A junction box has to ride ahead of a robot's wrist, level with it. Box, plugs and its share of the conduit weigh about 5 kg. Please hold it.

The wrist casting offers an upright face with two M6 threads, 13 and 42 mm forward of the bracket's rear end and at one height. The box's back lies crosswise, 273 mm forward of that end, and has two 6.6 mm holes at the height of those threads, 45 and 150 mm out from the casting's face. Its M6 screws come from inside the box and reach 8 mm past its back. Leads run along the bracket and should be tied to it about half way. Swinging, the wrist is accelerated sideways with 9 m/s². Dust, no water. One per robot, 300 a year.

One strip with a single right-angle bend joins the two faces: 273 mm forward along the casting, then 170 mm outward behind the box.

It stands on edge, 45 mm high, so the weight hardly strains it. The sideways acceleration bends it flat: 5 kg × 9 m/s² × 0.26 m = 12 N m, which in 8 × 45 mm is 25 MPa. The 8 mm also gives the box's screws a full thread in the strip itself, so nobody has to hold nuts behind the box.

The tie goes through a slot of 8 × 26 mm, 126 mm from the rear end. It lies across the strip and leaves 19 of its 45 mm, so this is the weakest place: about 8 N m there makes 39 MPa, still low.

The blank and slot are laser cut from S235 plate, bent with a 12 mm inside radius, drilled, tapped, tumbled and painted.

The model, in build123d:

```python
"""Box bracket."""

import math
from typing import NamedTuple
from build123d import *

UP = Vector(0, 0, 1)
WEST = Vector(-1, 0, 0)
NORTH = Vector(0, 1, 0)
PITCH = {3: 0.5, 4: 0.7, 5: 0.8, 6: 1, 8: 1.25, 10: 1.5, 12: 1.75, 16: 2, 20: 2.5}
CLEAR = {3: 3.4, 4: 4.5, 5: 5.5, 6: 6.6, 8: 9, 10: 11, 12: 13.5, 16: 17.5, 20: 22}


class Holes(NamedTuple):
    """Like holes or round seats. They start at spots, on a face that looks along out."""
    spots: list
    out: Vector
    d: float
    depth: float
    kind: str = "drill"  # drill, tap, ream, mill (a recess), seat (a bore that fits) or mouth (only a hole's rim is broken)
    through: bool = False
    head: tuple = ()  # counterbore (d, depth) or countersink (d,)
    lead: float = 0  # lead-in chamfer
    pitch: float = 0  # if not coarse


def tapped(spots, out, d, depth, through=False, pitch=0):
    return Holes(spots, out, d, depth, "tap", through, pitch=pitch)


def clearance(spots, out, screw, depth, head=()):
    return Holes(spots, out, CLEAR[screw], depth, "drill", True, head)


class Strip(NamedTuple):
    """A bent strip: its middle line in xy through corners, its width along z."""
    corners: list
    t: float
    width: float
    radius: float


BOX_ARM = Strip([(0, 4), (269, 4), (269, 170)], 8, 45, 12)  # forward along the casting, then outward behind the box
BOX_ARM_SLOT = (8, 26, 126)  # for a cable tie: wide, long, and how far along
BOX_ARM_SCREWS = [Vector(x, BOX_ARM.t, BOX_ARM.width / 2) for x in (13, 42)]
BOX_SCREWS = [Vector(BOX_ARM.corners[1][0] - BOX_ARM.t / 2, y, BOX_ARM.width / 2) for y in (45, 150)]
BOX_ARM_HOLES = [clearance(BOX_ARM_SCREWS, NORTH, 6, BOX_ARM.t), tapped(BOX_SCREWS, WEST, 6, BOX_ARM.t, True)]


def rounded(corners, r=0):
    corners = list(corners)
    if sum(a[0] * b[1] - a[1] * b[0] for a, b in zip(corners, corners[1:] + corners[:1])) < 0:
        corners.reverse()
    with BuildSketch() as outline:
        Polygon(*corners, align=None)
        if r:
            fillet(outline.vertices(), r)
    return outline.sketch


def prism(outline, z0, z1, taper=0, plane=Plane.XY, edge=0):
    """The outline extruded from z0 to z1 above the plane, with draft and a rounded far edge."""
    with BuildPart() as solid:
        if taper:
            add(plane.offset(z0).location * tapered(outline, z1 - z0, taper, edge))
        else:
            extrude(plane.offset(z0).location * outline, abs(z1 - z0), dir=plane.z_dir * math.copysign(1, z1 - z0))
    return solid.part


def tapered(outline, height, taper, edge):
    with BuildPart() as solid:
        extrude(outline, abs(height), taper=taper)
        if edge:
            fillet(solid.edges().group_by(Axis.Z)[-1], edge)
        if height < 0:
            mirror(about=Plane.XY, mode=Mode.REPLACE)
    return solid.part


def revolved(profile, r=0):
    with BuildPart() as solid:
        with BuildSketch(Plane.XZ) as section:
            add(rounded(profile))
            if r:
                fillet([v for v in section.vertices() if v.X > 0], r)
        revolve(axis=Axis.Z)
    return solid.part


def pilot(holes):
    """Diameter and depth of the drill that goes before a tap or reamer."""
    if holes.kind == "tap":
        pitch = holes.pitch or PITCH[holes.d]
        return round((holes.d - pitch) * 10 + 0.01) / 10, holes.depth + (0 if holes.through else 2 * pitch)
    return (round(holes.d - 0.3, 1), holes.depth + (0 if holes.through else 1)) if holes.kind == "ream" else (holes.d, holes.depth)


def cutters(*groups):
    """What the holes take away."""
    solids = []
    for holes in groups:
        r, (core, depth) = holes.d / 2, pilot(holes)
        mouth = [(r + holes.lead, 0), (r, -holes.lead)] if holes.lead else [(r, 0)]
        if len(holes.head) == 2:
            mouth = [(holes.head[0] / 2, 0), (holes.head[0] / 2, -holes.head[1]), (r, -holes.head[1])]
        elif holes.head:
            mouth = [(holes.head[0] / 2, 0), (r, r - holes.head[0] / 2)]
        floor = [(core / 2, -holes.depth), (core / 2, -depth)] if depth > holes.depth else []
        tool = revolved([(0, 0), *mouth, (r, -holes.depth), *floor, (0, -depth)])
        solids += [Plane(spot, z_dir=holes.out).location * tool for spot in holes.spots]
    return solids


def bent(strip, holes=()):
    with BuildPart() as part:
        with BuildSketch():
            with BuildLine() as middle:
                FilletPolyline(*strip.corners, radius=strip.radius + strip.t / 2)
            trace(middle.line, strip.t)
        extrude(amount=strip.width, dir=UP)
        add(cutters(*holes), mode=Mode.SUBTRACT)
    return part.part


def box_arm_slot():
    wide, long, x = BOX_ARM_SLOT
    with BuildSketch() as slot:
        with Locations((x, BOX_ARM.width / 2)):
            SlotOverall(long, wide, 90)
    return slot.sketch


with BuildPart() as bracket:
    add(bent(BOX_ARM, BOX_ARM_HOLES))
    add(prism(box_arm_slot(), 0, -BOX_ARM.t, plane=Plane.XZ), mode=Mode.SUBTRACT)

result = bracket.part
```
